In a small robot's scoop, a side wall of construction-set beams stands on a bottom rail. This part ties the wall's lowest beam to the rail and must not let it turn. The scoop needs two, so two a year.

- Datum: the centre of a rail hole at the rail's mid-height; X along the rail, Y outwards, Z up.
- Rail: 7.4 mm wide and 7.8 mm high, with upright holes every 8 mm; those at X −8, 0 and 8 are free.
- Wall beam: 7.8 mm thick, its centre at Y 8 and Z 8, with a hole along Y at X 0.
- Joints are friction pins 4.97 mm across, with a collar 5.9 mm across and 1.2 mm thick, half of it in each part.
- Light loads: pom-poms of 12 g in all roll against the wall.
- The wall comes apart by hand.

One upright pin would let the block turn on the rail. I use two, at X ±8, and put the hole for the wall beam between them. The two directions of hole then miss each other, with 3.1 mm of plastic between them.

The block is a round-ended bar 23.4 mm long, 7.4 mm wide and 7.8 mm high. Centred 8 mm above the rail's centre, it leaves 0.2 mm to the rail, so the pins seat fully.

It is printed in ABS, and the holes are reamed to 4.9 mm, because the grip depends on 0.07 mm of interference that a print does not hold. Counterbores 6.2 mm across take the half collars.

CAD program (OpenSCAD, mm):

```openscad
// Rail block. Two upright pin holes for the rail, and a lying one between them for the side beam.
//
// The origin is the block's centre, 8 mm above the brief's datum.

$fn = 96;

PITCH = 8;
BEAM_W = 7.4;
BEAM_T = 7.8;
HOLE = 4.9;
CBORE = 6.2;
CBORE_DEEP = 0.8;
eps = 0.01;

// A round-ended bar along the points.
module bar(points, width) {
    for (i = [0 : len(points) - 2])
        hull() {
            translate(points[i]) circle(d = width);
            translate(points[i + 1]) circle(d = width);
        }
}

// What a pin hole takes away, with its two counterbores.
module pin_hole() {
    cylinder(d = HOLE, h = BEAM_T, center = true);
    for (side = [0, 1])
        mirror([0, 0, side])
            translate([0, 0, BEAM_T / 2 - CBORE_DEEP])
                cylinder(d = CBORE, h = CBORE_DEEP + eps);
}

difference() {
    linear_extrude(height = BEAM_T, center = true)
        bar([[-PITCH, 0], [PITCH, 0]], BEAM_W);
    for (x = [-PITCH, PITCH])
        translate([x, 0, 0]) pin_hole();
    rotate([90, 0, 0]) pin_hole();
}
```
